Two of these bell cranks turn a piston rod's stroke into jaw travel in a miniature gripper, so 2,000 a year. Measure from the pivot, a hardened 2 mm m6 dowel pin.

One arm works in a slot in the rod, 2.25 mm high, with its tip centre 5.58 mm from the pivot. The other, at right angles, works in a jaw's fork slot, 2.25 mm wide, with its centre at 4.65 mm. Both slots have flat, hardened faces. The lever swings 26.5° each way from the position where its arms lie along the two slots. In that position the rod's slot ends 6.4 mm from the pivot and the fork's slot 5.55 mm.

The housing gives the arms a slot 3 mm wide, and leaves 2.15 mm beyond the pivot on the side away from the rod. Toward the jaw this grows to 2.95 mm from 0.1 mm past the pivot, and 2.1 mm past it the housing opens into the jaws' guide. At the highest pressure the rod's arm takes 80 N and the jaw's arm 97 N. It is greased once, for life.

A round tip on a flat face gives a line contact. With 97 N over 2.9 mm and a 1.1 mm radius that is √(33 × 115,000 / (π × 1.1)) ≈ 1,050 MPa. Only hardened steel lasts under that, so I use O1 at 56 HRC.

The outline and the 2.05 mm hole are milled and reamed on the end of a bar. The lever is then parted off, hardened and ground on both sides to 2.9 mm, which leaves 0.1 mm in the housing's slot.

The tips are 2.2 mm in diameter. Their crowns are cut back to 0.65 mm beyond the centre, or 6.23 and 5.30 mm from the pivot, so they clear the ends of both slots. The flanks that carry the load remain, even at full swing.

The hub's radius of 1.9 mm leaves 0.25 mm to the housing and 0.88 mm of metal round the pin. The arms taper toward the tips, where 0.8 mm blends ease the neck. Bending there is highest in the rod's arm, at about 6 × 80 × 1.4 / (2.9 × 1.26²) = 146 MPa.

The part in build123d (millimetres):

```python
"""Lever. Origin: middle of the pivot hole; the jaw's arm along +Y, the rod's along -X."""

from math import asin, cos, radians, sin, tan
from build123d import *

edge = 0.3              # chamfer of the hole's two mouths
drill_angle = 140
corner_r = 1.05                     # inside corner between the arms, left by a 2 mm cutter; the necks take a 1.5 mm one
jaw_arm, lever_ratio = 4.65, 1.2    # the rod's arm is so much longer
lever_t, hub_r = 2.9, 1.9
lever_hole_d = 2.05                 # reamed; it runs on the pivot pin
tip_d = 2.2
tip_crown = 0.65
web_w, neck_r = 0.3, 0.8            # width of an arm's taper where it reaches the tip's centre, and the blend into the tip
rod_arm = jaw_arm * lever_ratio


def point_h(d):
    return d / 2 / tan(radians(drill_angle / 2))


def stepped_hole(*steps, mouth=0.0, pointed=False):
    """The room of a hole that runs down from z = 0: (diameter, depth) steps, a chamfered mouth, a drill point."""
    rim = steps[0][0] / 2
    points, level = [(0, 0), (rim + mouth, 0)], mouth
    for d, depth in steps:
        points += [(d / 2, -level), (d / 2, -depth)]
        level = depth
    points.append((0, -level - (point_h(steps[-1][0]) if pointed else 0)))
    with BuildPart(mode=Mode.PRIVATE) as hole:
        with BuildSketch(Plane.XZ):
            Polygon(*dict.fromkeys(points), align=None)
        revolve(axis=Axis.Z)
    return hole.part


def bore(hole, direction, *places):
    """Cuts that hole into the piece being built, at each place of a face that looks along direction."""
    for place in places:
        add(Plane(place, z_dir=direction) * hole, mode=Mode.SUBTRACT)


def arm_outline(length, blend):
    """An arm along +Y that tapers from the hub to a round tip, whose crown is cut back."""
    taper = asin((hub_r - web_w / 2) / length)
    root = (hub_r * cos(taper), hub_r * sin(taper))
    end = (web_w / 2 * cos(taper), length + web_w / 2 * sin(taper))
    with BuildSketch(mode=Mode.PRIVATE) as arm:
        Polygon((0, 0), root, end, (-end[0], end[1]), (-root[0], root[1]), align=None)
        with Locations((0, length)):
            Circle(tip_d / 2)
        Circle(length + tip_crown, mode=Mode.INTERSECT)
        fillet(arm.vertices().filter_by_position(Axis.Y, length - tip_d, length - tip_d / 4), blend)
    return arm.sketch


def lever_outline(blend=neck_r):
    with BuildSketch(mode=Mode.PRIVATE) as outline:
        Circle(hub_r)
        add(arm_outline(jaw_arm, blend))
        add(arm_outline(rod_arm, blend), rotation=90)
        fillet(outline.vertices().sort_by_distance((-hub_r, hub_r))[0], max(blend, corner_r))
    return outline.sketch


with BuildPart() as lever:
    extrude(lever_outline(), amount=lever_t / 2, both=True)
    # tumbling rounds the outline's edges by about 0.1
    for side in (-1, 1):
        bore(stepped_hole((lever_hole_d, lever_t / 2), mouth=edge), (0, 0, side), (0, 0, side * lever_t / 2))

result = lever.part
```
